We need 3,000 of these gear wheels a year for the train of a small robot joint. A 16-tooth pinion drives the wheel at a ratio of 3.25: module 0.3, 20° pressure angle, profile shift +0.5, axes 10.2 mm apart. The wheel passes up to 0.55 N m to the steel stub on which it sits, 4.02 mm across and 1.6 mm long above a shoulder. Measured from that shoulder, the pinion's teeth reach from 0.1 mm below to 1.7 mm above, where a cover also begins. A 9 mm shaft stands 13.25 mm from the wheel's axis. The wheel turns at about 900 rpm in grease.

The ratio asks for 16 × 3.25 = 52 teeth, and 0.3 × 68/2 gives the 10.2 mm centres exactly, so the wheel's shift must cancel the pinion's: -0.5. The tip is then 15.9 mm across and passes the 9 mm shaft by 0.8 mm.

The tooth force is 0.55 N m/7.8 mm = 70 N. A face of 1.4 mm lies wholly within the pinion's teeth and ends 0.2 mm below the stub's end, so the stub takes the thrust and the wheel's face touches nothing.

It is a plain disc, turned and hobbed, with no web or holes: at 1.4 mm there is little to save. The 4.00 mm bore presses on the stub by 0.02 mm, helped by a 0.15 mm lead-in at the shoulder side. That only centres it; a laser weld round the stub carries the torque. 16MnCr5 allows this order: weld soft, then case-harden the pair.

The model, in FreeCAD:

```python
"""Second wheel."""

import math
import FreeCAD as App
import Part
from FreeCAD import Vector

PRESSURE_ANGLE = 20
# module, teeth, shift
WHEELS = {1: (0.3, 52, -0.5), 2: (0.3, 52, -0.5), 3: (0.3, 48, -0.25), 4: (0.4, 35, -0.35)}
BACKLASH, ROOT_FILLET = 0.02, 0.4  # off each tooth; in modules
WHEEL_WIDTH = {1: 1.2, 2: 1.4, 3: 2.1, 4: 4.2}
STUB_D = {1: 4, 2: 4, 3: 4, 4: 5}
STUB_LEAD_IN = 0.15


def tip_d(gear):
    module, teeth, shift = gear
    return module * (teeth + 2 + 2 * shift)


def root_d(gear):
    module, teeth, shift = gear
    return module * (teeth - 2.5 + 2 * shift)


def polar(radius, degrees):
    return Vector(radius * math.cos(math.radians(degrees)), radius * math.sin(math.radians(degrees)), 0)


def bore(diameter, z0, z1, sink):
    """Hole from the mouth at z0 to z1, with a lead-in."""
    way, radius = math.copysign(1, z1 - z0), diameter / 2
    points = [(0, z0), (radius + sink, z0), (radius, z0 + way * sink), (radius, z1), (0, z1), (0, z0)]
    profile = Part.Face(Part.makePolygon([Vector(r, 0, z) for r, z in points]))
    return profile.revolve(Vector(0, 0, 0), Vector(0, 0, 1), 360)


def tooth_outline(gear):
    """Involute teeth, the first on +X."""
    module, teeth, shift = gear
    angle, pitch = math.radians(PRESSURE_ANGLE), module * teeth / 2
    base, tip, root = pitch * math.cos(angle), tip_d(gear) / 2, root_d(gear) / 2
    thick = module * (math.pi / 2 + 2 * shift * math.tan(angle)) - BACKLASH

    def flank(radius, centre, side):
        pressure = math.acos(min(base / radius, 1))
        half = thick / (2 * pitch) + math.tan(angle) - angle - math.tan(pressure) + pressure
        return polar(radius, centre + side * math.degrees(half))

    step, edges = 360 / teeth, []
    start = max(base, root + ROOT_FILLET * module)
    for centre in (k * step for k in range(teeth)):
        rising, falling = ([flank(r, centre, side) for r in (start, (start + tip) / 2, tip)] for side in (-1, 1))
        edges.append(Part.Arc(*rising).toShape())
        edges.append(Part.Arc(rising[2], polar(tip, centre), falling[2]).toShape())
        edges.append(Part.Arc(*falling[::-1]).toShape())
        edges.append(Part.Arc(falling[0], polar(root, centre + step / 2), flank(start, centre + step, -1)).toShape())
    return Part.Face(Part.Wire(edges))


n = 2

wheel = tooth_outline(WHEELS[n]).extrude(Vector(0, 0, WHEEL_WIDTH[n]))
wheel = wheel.cut(bore(STUB_D[n], 0, WHEEL_WIDTH[n], STUB_LEAD_IN))

result = wheel
Part.show(result)
```
